Please design the end wall for the gear housing on a rolling robot's axle. Datum: axle centre, y up, heights outward from the housing's end face.

That face is 84 mm wide from y −38 to 32, arches to y 46, and is 64 mm wide from y −52 to −82. Its gear room is a 76 mm bore at the datum, joined to a 38 mm bore at (0, −50). It has M4 threads at (±25, 34), (±33, −34) and (±25, −75), and 6 mm dowels at (±25.5, −56).

The wall holds a bearing, 58 mm outside, 7 wide, inner ring 49, starting at height −3. Gear teeth, 72.5 across, end at −4.

Outside at (0, −50) sits a gearbox: 28 mm pilot, four M4 on 20 mm radius at 45°. Its shaft shoulder, 11 mm in from its face, belongs at −4. A cable clip needs M4 at (16, 38).

Bearing load 3.5 kN; dry; four yearly.

The gearbox fixes the thickness: its shoulder is 11 mm in and belongs 4 mm inside the housing, so the wall is 7 mm.

A 7 mm bearing and a retaining lip don't fit in that. I add a 66 mm boss, 3 mm high, which stands in the 76 mm gear room and stops 1 mm short of the teeth. The seat is 58.015 mm across and 7.1 mm deep. Behind it a 2.9 mm lip with a 54 mm bore holds the outer ring and clears the inner one. At 3.5 kN the bearing presses on the seat with only about 9 MPa, so 6061 will do.

The gearbox screws go in from inside. On their 20 mm radius the heads would foul the housing's face, so they are sunk 4.2 mm.

It is milled from plate. Bearing seat, gearbox pilot and dowel holes are cut in one set-up, so the 50 mm gear centres don't depend on a second clamping. The outline follows the housing.

The model, in CadQuery:

```python
"""Cheek."""

import math
import cadquery as cq

MODULE = 1.25
PINION_TEETH = 24
GEAR_TEETH = 56
GEAR_CENTRES = MODULE * (PINION_TEETH + GEAR_TEETH) / 2
GEARBOX_PILOT_D = 28
GEARBOX_SCREW_R = 20
WALL_T = 7  # the walls that carry a gearbox
HOUSING_HALF_W = 42
HOUSING_TOP, HOUSING_SHOULDER, HOUSING_HIP, HOUSING_WAIST, HOUSING_BOTTOM = 46, 32, -38, -52, -82
HOUSING_SUMP_HALF_W = 32
HOUSING_CORNER_R = 6
CHEEK_SCREWS = [(s * x, y) for x, y in ((25, 34), (33, -34), (25, -75)) for s in (1, -1)]
CHEEK_DOWELS = [(s * 25.5, -56) for s in (1, -1)]
CHEEK_DOWEL_D = 6
CHEEK_BOSS_D, CHEEK_BOSS_H, CHEEK_LIP_D = 66, 3, 54
DRIVE_BEARING = (45, 58, 7)  # 6809 C3: pressed on the gear that turns, sliding in the cheek
END_PLAY = 0.1
CHEEK_CLIP_SCREW = (16, 38)
THREAD = {3: (0.5, 2.5, 3.4, 6.2), 4: (0.7, 3.3, 4.5, 8), 5: (0.8, 4.2, 5.5, 9.5), 6: (1, 5, 6.6, 11), 8: (1.25, 6.8, 9, 14), 10: (1.5, 8.5, 11, 18)}
M4_SUNK = 4.2
LEAD_IN = 0.5
SLIP = 0.02
SEAT_PLAY = 0.015


def polar(radius, angle):
    return radius * math.cos(math.radians(angle)), radius * math.sin(math.radians(angle))


def ring_of(radius, count, start=0.0):
    return [polar(radius, start + k * 360 / count) for k in range(count)]


PINION_AT = (0, -GEAR_CENTRES)
GEARBOX_SCREWS = [(x, y - GEAR_CENTRES) for x, y in ring_of(GEARBOX_SCREW_R, 4, 45)]


def housing_plate(thickness):
    """The pitch housing and its cheeks seen along the axle."""
    side = [(HOUSING_HALF_W, HOUSING_SHOULDER), (HOUSING_HALF_W, HOUSING_HIP), (HOUSING_SUMP_HALF_W, HOUSING_WAIST), (HOUSING_SUMP_HALF_W, HOUSING_BOTTOM)]
    return (
        cq.Workplane("XY")
        .moveTo(*side[0])
        .polyline(side[1:] + [(-x, y) for x, y in reversed(side)], includeCurrent=True)
        .threePointArc((0, HOUSING_TOP), side[0])
        .close()
        .extrude(thickness)
        .edges("|Z")
        .filter(lambda e: abs(e.Center().y - HOUSING_WAIST) > 1)
        .fillet(HOUSING_CORNER_R / 2)
        .edges("|Z")
        .filter(lambda e: abs(e.Center().y - HOUSING_WAIST) < 1)
        .fillet(2 * HOUSING_CORNER_R)
    )


def gearbox_seat(body, z):
    """Pilot and screw holes for a gearbox that stands on the face at z."""
    counterbores = (
        cq.Workplane("XY", origin=(0, 0, z - WALL_T))
        .pushPoints(GEARBOX_SCREWS)
        .circle(THREAD[4][3] / 2)
        .extrude(M4_SUNK)
    )
    return (
        body.faces(">Z")
        .workplane(origin=(0, 0, 0))
        .pushPoints([PINION_AT])
        .hole(GEARBOX_PILOT_D)
        .faces(">Z")
        .edges(cq.selectors.NearestToPointSelector((*PINION_AT, z)))
        .chamfer(LEAD_IN)
        .faces(">Z")
        .workplane(origin=(0, 0, 0))
        .pushPoints(GEARBOX_SCREWS)
        .hole(THREAD[4][2])
        .cut(counterbores)
    )


cheek = (
    housing_plate(WALL_T)
    .union(cq.Workplane("XY").circle(CHEEK_BOSS_D / 2).extrude(-CHEEK_BOSS_H))
    .faces("<Z")
    .workplane(origin=(0, 0, 0))
    .cboreHole(CHEEK_LIP_D, DRIVE_BEARING[1] + SEAT_PLAY, DRIVE_BEARING[2] + END_PLAY)
    .faces("<Z")
    .edges(cq.selectors.RadiusNthSelector(0))
    .chamfer(LEAD_IN)
)
cheek = gearbox_seat(cheek, WALL_T)
cheek = (
    cheek.faces(">Z")
    .workplane(origin=(0, 0, 0))
    .pushPoints(CHEEK_SCREWS)
    .cboreHole(THREAD[4][2], THREAD[4][3], M4_SUNK)
    .faces(">Z")
    .workplane(origin=(0, 0, 0))
    .pushPoints(CHEEK_DOWELS)
    .hole(CHEEK_DOWEL_D + SLIP)
    .faces(">Z")
    .workplane(origin=(0, 0, 0))
    .pushPoints([CHEEK_CLIP_SCREW])
    .hole(4)
)

result = cheek
```
